A patient lift has a carriage that travels 500 mm up and down on two parallel vertical guides. Design the guide.

It stands between a cross member and a top beam whose facing surfaces are 1,129 mm apart. At each end a clamp support, 25 mm tall, is screwed to the beam. The carriage has two linear ball bushings per guide, with centres 294 mm apart. At the lowest position these are 99 and 393 mm above the cross member. Supports and bushings are bought to suit your part, in bores of 20, 25 or 30 mm.

The user hangs in front, so the two bushings push on the guide with 900 N each, in opposite directions. The carriage should not tip by more than 1°. The guide is assembled together with the carriage, between beams that are already welded. Clean indoor air, occasional disinfectant. 400 a year.

Balls run directly on the surface, so it must be hard and true. I buy hardened, ground and chromed shafting and only cut it to length and chamfer its ends; the chrome resists the disinfectant.

The worst place is the upper bushing with the carriage at the bottom. The couple is 900 × 0.294 = 265 N m, which gives 245 N at the supports, 1,079 mm apart. Over the 711 mm to the upper support that is 174 N m. In a 25 mm shaft it makes 114 MPa, so strength doesn't decide.

Stiffness does. With the ends taken as pinned, a 25 mm shaft bends about 3.5 mm there, and the carriage tips about 0.5°. A 20 mm shaft would bend 2.4 times as much and pass the limit of 1°. So it is 25 mm.

The length is 1,127 mm. The 2 mm of play lets it pass between the fixed beams. The clamps hold it, so it needs no threads or shoulders.

Both ends are ground to 1.5 mm x 45°. A sharp end can cut the bushings' seals and knock out balls when the guide is pushed through. Even with all the play at one end, the clamp there still grips 25 - 2 - 1.5 = 21.5 mm of the full diameter.

The model, in FreeCAD:

```python
"""Guide shaft."""

import FreeCAD as App
import Part
from FreeCAD import Vector

SQUARE = 40
CROSS_TOP = 236
TOP_BEAM_Z = 1385
SHAFT_D = 25
SHAFT_LENGTH = TOP_BEAM_Z - SQUARE / 2 - CROSS_TOP - 2
SHAFT_CHAMFER = 1.5  # it spares the bushings' seals and balls

shaft = Part.makeCylinder(SHAFT_D / 2, SHAFT_LENGTH)
ends = [e for e in shaft.Edges if isinstance(e.Curve, Part.Circle)]
shaft = shaft.makeChamfer(SHAFT_CHAMFER, ends)

result = shaft
Part.show(result)
```
